A travelling mast is driven by a gear wheel at its foot and another at its top, joined by a tube. This short shaft carries the wheel at either end.

Heights run from the mounting plate's face on the mast's side, positive toward the tube:
- two ball bearings, 15 mm bore and 9 mm wide, with outer faces at -20 and +30 mm
- a clamp coupling with a 20 mm bore, from +35 mm; the tube starts at +61 mm
- a gear wheel, bore 14 mm, from -66 to -41 mm
- at the foot only, a belt pulley, bore 14 mm, from -41 to -21 mm

Both bores have keyways for a 5 × 5 mm key.

Peak loads are 14 N m from the pulley, 300 N at the wheel's teeth (at -58 mm) and 700 N of belt pull. Both ends use the same part. Indoors; 600 a year.

The worst bending is at the outer bearing's middle: 300 × 42.5 + 700 × 15.5 = 23.6 N m, which is 71 MPa on 15 mm. Stainless 303 carries that, turns cleanly from bar and needs no coating on its seats.

The diameters step up from one end: 14, 15 and 20 mm. The bearings are therefore pressed on from the thin end, and the inner one stops against the 20 mm collar at +30 mm. The collar is 30 mm long, so the coupling grips 25 mm of it. The pulley meets the small step at -21 mm.

One keyway, 36 mm long and 3 mm deep, runs from -61 to -25 mm. A single key drives both pulley and wheel. Under the pulley it presses with 2,000 N on 2 × 13.5 mm, or 74 MPa.

Chamfered ends lead the wheel and coupling on.

The model, in FreeCAD:

```python
"""Stub shaft."""

import FreeCAD as App
import Part
from FreeCAD import Vector

LEAD_IN = 0.5
STUB_SEAT, STUB_L, STUB_RISE, STUB_COLLAR = 21, 66, 30, 30
STUB_END = STUB_RISE + STUB_COLLAR
KEY_W = 5
KEY_SUNK = 3
KEY_L = 36
KEY_AT = 43
SHAFT_D = 20
SERVO_SHAFT = 14


def turned(*profile):
    """A profile of (diameter, z), revolved about z."""
    points = [Vector(d / 2, 0, z) for d, z in profile]
    section = Part.Face(Part.makePolygon(points + points[:1]))
    return section.revolve(Vector(0, 0, 0), Vector(0, 0, 1), 360)


def slot(x, z, length, width, depth):
    """An upright slot centred on (y, z) = (0, z), extruded from x to +x."""
    r = width / 2
    low, high = z - length / 2 + r, z + length / 2 - r
    edges = [
        Part.LineSegment(Vector(x, r, low), Vector(x, r, high)).toShape(),
        Part.Arc(Vector(x, r, high), Vector(x, 0, high + r), Vector(x, -r, high)).toShape(),
        Part.LineSegment(Vector(x, -r, high), Vector(x, -r, low)).toShape(),
        Part.Arc(Vector(x, -r, low), Vector(x, 0, low - r), Vector(x, r, low)).toShape(),
    ]
    return Part.Face(Part.Wire(edges)).extrude(Vector(depth, 0, 0))


stub = turned((0, -STUB_L), (SERVO_SHAFT - 1, -STUB_L), (SERVO_SHAFT, LEAD_IN - STUB_L), (SERVO_SHAFT, -STUB_SEAT), (15, 0.5 - STUB_SEAT), (15, STUB_RISE),
              (SHAFT_D, STUB_RISE), (SHAFT_D, STUB_END - LEAD_IN), (SHAFT_D - 1, STUB_END), (0, STUB_END))
# the keyway cutter stands 1 mm proud of the shaft
stub = stub.cut(slot(SERVO_SHAFT / 2 - KEY_SUNK, -KEY_AT, KEY_L, KEY_W, KEY_SUNK + 1))

result = stub
Part.show(result)
```
